- Two of these carry each removable side cover of a simulator housing, so that the cover cannot sink and slip off its lock.
- Datum: the outer top edge of the sill, an upright steel plate 6 mm thick with a level top edge. The cover's inside face lies flat against the sill's outer face and continues upwards.
- The hook is fixed to that inside face and bears on the sill's top edge.
- A cover with its fittings weighs about 5 kg, so each hook carries 25 N, plus knocks when the cover is dropped into place.
- A technician fits the cover from above without seeing the sill. The cover can rise about 12 mm.
- Both sill and hook are painted.
- 720 a year.

A flat profile does the whole job, so I laser-cut it from 4 mm S235 and weld it on edge inside the cover. It needs no bend.

Its 24 mm back edge gives the weld its length. The underside rests on the sill. Behind the sill an 8 mm tongue reaches down 10 mm, which stays inside the 12 mm that the cover can rise.

The throat is 7 mm for a 6 mm plate. The extra millimetre takes the paint on both parts and a slightly leaning sill. A 3 × 3 mm slant at the tongue's tip leads it over the edge when nobody can see it.

The top slopes from the weld down to the tongue, since little load is left there. At 25 N the stress is negligible; the profile is set by fit and handling.

CAD program (CadQuery, mm):

```python
"""Cover hook. Origin: the sill's top edge, outside; x points in."""

import cadquery as cq

SILL_T = 6
HOOK_T = 4
HOOK_DROP = 10
HOOK_PLAY = 1
HOOK_W = 8
HOOK_H = 24

throat, back = SILL_T + HOOK_PLAY, SILL_T + HOOK_PLAY + HOOK_W

hook = (
    cq.Workplane("XY")
    .polyline([
        (0, 0),
        (throat, 0),
        (throat, 3 - HOOK_DROP),
        (throat + 3, -HOOK_DROP),
        (back, -HOOK_DROP),
        (back, HOOK_W),
        (0, HOOK_H),
    ])
    .close()
    .extrude(HOOK_T)
    .edges("|Z")
    .edges(cq.selectors.NearestToPointSelector((back, -HOOK_DROP, HOOK_T / 2)))
    .fillet(2)
    .edges("|Z")
    .edges(cq.selectors.NearestToPointSelector((back, HOOK_W, HOOK_T / 2)))
    .fillet(4)
)

result = hook
```
